A transformer coil has two low-voltage windings, one over the other, 120 V apart along their whole height. This piece keeps them apart.
- Inner winding: outside 109.5 x 147.5 mm, corner radius 13.75, height 210.
- Outer winding: lies close at the two sides, where at most 0.3 mm is free; at front and back a 10 mm air duct parts the two.
- Leads, 20 mm wide, are welded to the end turns inside the duct, 20 mm each side of the middle: at the bottom in front, at the top behind. Each overlaps the last 9 mm of the winding. It is welded to the strip's free end, clear of the coil, and taped before that turn is laid.
- The strip of both windings has its own thin cover.
- Temperature up to 220 °C at hot spots; varnished with the coil.
- Quantity: 4,000 a year.

Only 0.3 mm is free at the sides, so this has to be paper. Aramid of thermal class 220 stands the hot spots and soaks up varnish. It is wound on over the inner winding, 0.25 mm thick and 210 high, the winding's full height. With the strip's own cover it has 120 V to hold.

Welding does not endanger it, since the torch works clear of the coil. But the inner winding's leads are already on when the wrap is wound, and they stand out from the winding's face, so that paper could not lie flat over them. The wrap is therefore cut back where leads are joined: 98 mm wide and 30 high, at the bottom in front and at the top behind. The leads' outer edges are 30 mm from the middle, so the paper stays 19 mm clear of them sideways, and 21 mm beyond the 9 mm overlap. Nothing is lost there, since the duct still parts the windings by air. The sides, where the windings lie close, stay covered from end to end.

The part in OpenSCAD (millimetres):

```openscad
// Layer wrap. It is cut back in the two duct mouths where leads are welded on.

$fn = 96;

LAYER_TURNS = 21;
TURN_PITCH = 10;
WINDING_H = LAYER_TURNS * TURN_PITCH;
BORE = [43, 62, 2];  // half width, half depth and corner radius of the tube's bore
TUBE_WALL = 2;
LAYERS = 10;
DUCT = 10;
// aramid between the two secondaries of a coil, within the inner one's build
LAYER_WRAP = 0.25;
WRAP_NOTCH_W = 98;
WRAP_NOTCH_H = 30;

// A coil outline after a further build all round.
function grown(outline, build) = [for (size = outline) size + build];

SECONDARY_IN = grown(BORE, TUBE_WALL);
UNDER_WRAP = grown(SECONDARY_IN, LAYERS - LAYER_WRAP);
OVER_WRAP = grown(SECONDARY_IN, LAYERS);

module rounded_outline(outline) {
    radius = outline[2];
    offset(r = radius)
        square([2 * (outline[0] - radius), 2 * (outline[1] - radius)], center = true);
}

// The room between two coil outlines.
module band(inner, outer) {
    difference() {
        rounded_outline(outer);
        rounded_outline(inner);
    }
}

module layer(inner, outer) {
    linear_extrude(height = WINDING_H)
        band(inner, outer);
}

module paper() {
    difference() {
        layer(UNDER_WRAP, OVER_WRAP);
        for (mouth = [[0, -OVER_WRAP[1], 0], [0, OVER_WRAP[1], WINDING_H]])
            translate(mouth)
                cube([WRAP_NOTCH_W, DUCT, 2 * WRAP_NOTCH_H], center = true);
    }
}

paper();
```
